- Spacer on the lower end of an elbow pin. It passes a shaft nut's clamping force to a taper roller bearing, and a rubber seal runs on it.
- Datum: the outer face of the bearing's inner ring.
- The pin is 39.98 mm across for 7 mm beyond the datum. An undercut and an M35 × 1.5 thread follow.
- The seal is 45 × 62 × 7 and lies from 1 to 8 mm out. The cap that holds it ends at 8 mm.
- The nut is 52 mm across and 8 mm high. It turns with the pin and must not touch the cap. The thread runs from 10 to 20 mm out.
- Load: up to 10 kN along the pin, preload included.
- Slow swinging by hand, ±149°, with grease inside.
- 120 a year.

The pin and the seal settle the two diameters: 45 mm outside and 40.05 mm inside, which slides on the pin with 0.07 mm of play. The length is the real choice. At 10 mm the nut stands 2 mm clear of the cap and still has its full 8 mm on the thread.

Between the chamfers, each end face has about 197 mm² left, so 10 kN presses on the nut's end with 51 MPa. At the other end the bearing ring's own corner, 1 to 1.6 mm, leaves only 135 to 55 mm² touching, and the pressure is 74 to 183 MPa. C45 yields at about 300 MPa or more, so it carries that without hardening, and it is a sound surface for a seal that only swings slowly.

The sleeve is turned from tube, so little metal is wasted. The 0.5 mm chamfer on the outer edges is too small to lead it through the seal's lip: it starts at 44 mm, where a 45 mm seal asks for about 41.5 mm, and that would leave almost no end face. Pushed in bare, the sleeve can cut the lip. So it is fitted into the seal while the cap is still off, from the cap's outer face, behind a smooth, greased plug that tapers from 41 to 44 mm. Blackening protects it and hardly changes the size.

CAD program (OpenSCAD, mm):

```openscad
// Elbow sleeve.

$fn = 180;

BREAK = 0.5;  // lead-in chamfer on turned edges
ELBOW_BEARING = [40, 68, 19, 14.5];
ELBOW_SEAL = [45, 62, 7];
SLEEVE_L = 10;

outside = ELBOW_SEAL[0];
inside = ELBOW_BEARING[0] + 0.05;

module half_section() {
    polygon([
        [outside / 2 - BREAK, 0],
        [outside / 2, BREAK],
        [outside / 2, SLEEVE_L - BREAK],
        [outside / 2 - BREAK, SLEEVE_L],
        [inside / 2 + BREAK, SLEEVE_L],
        [inside / 2, SLEEVE_L - BREAK],
        [inside / 2, BREAK],
        [inside / 2 + BREAK, 0]
    ]);
}

rotate_extrude() half_section();
```
